Nobody may touch, from the front, a circuit card that carries up to 2,800 V during tests, while service staff still see its relays and fuses.

- Card: 430 × 196 mm, standing on end in a cabinet. Datum: its centre, x along it.
- Six posts with M3 threads rise 25 mm from the card at x = −208, −38 and 178, y = ±91. The cover rests on them. They are brass, 5.5 mm across flats, and earthed through the steel panel behind the card, so the cover's screws are safe to touch.
- Leads enter over both long edges, and the 24 V leads over the upper short edge, at x = −215, all between card and cover.
- No load but a touch; the screws must stay tight for years.
- One per cabinet, 30 a year.

Seeing through it and insulating call for a clear plastic, and PC doesn't crack when a tool knocks it. A flat 3 mm plate is enough on six posts. At 30 a year it is milled from sheet, with no mould.

It measures 436 × 202 mm, 3 mm beyond the card on every side, with 6 mm corner radii. It has no side walls, because the leads come in under both long edges and the upper short one, so it guards only against a touch from the front.

Plastic creeps under a screw head, and the screw works loose. The six holes are therefore wide enough for a flanged steel sleeve of 4.5 mm round each M3 screw. The sleeve takes the clamping force, and its flange holds the plate.

The holes are 5.2 mm, to give the plate room to expand. When the cabinet warms by 20 K, PC grows 0.4 mm more than the steel panel over the 386 mm between the outer posts (386 × 20 × 0.000053). Close-fitting holes of 4.6 mm would leave only 0.1 mm, and the plate would jam and bow. Holes of 5.2 mm leave 0.7 mm, and the 7 mm flanges and the 5.5 mm posts still hold the plate.

CAD program (CadQuery, mm):

```python
"""Card cover. z = 0 is its back, which rests on the posts 25 mm in front of the card; x and y are the card's."""

import cadquery as cq

COVER_SLEEVE = (3.2, 4.5, 7, 1)
CARD = (430, 196, 2)
CARD_HOLE = (208, 91)
COVER_T = 3
CARD_COLUMNS = [36 * k - 128 for k in range(10)]  # eight channels between two earthing relays
SIGNS = (-1, 1)


def mid(span):
    return (span[0] + span[1]) / 2


CARD_POSTS_X = [-CARD_HOLE[0], *map(mid, zip(CARD_COLUMNS[::2], CARD_COLUMNS[1::2]))]  # six places along the card; the cover's posts stand at the first, third and last
COVER_HOLES = [(CARD_POSTS_X[k], s * CARD_HOLE[1]) for k in (0, 2, 5) for s in SIGNS]

result = (
    cq.Workplane("XY")
    .box(CARD[0] + 6, CARD[1] + 6, COVER_T, centered=(True, True, False))
    .edges("|Z")
    .fillet(6)
    .faces(">Z")
    .workplane(origin=(0, 0, COVER_T))
    .pushPoints(COVER_HOLES)
    .hole(COVER_SLEEVE[1] + 0.7)  # with room for the plate to expand
)
```
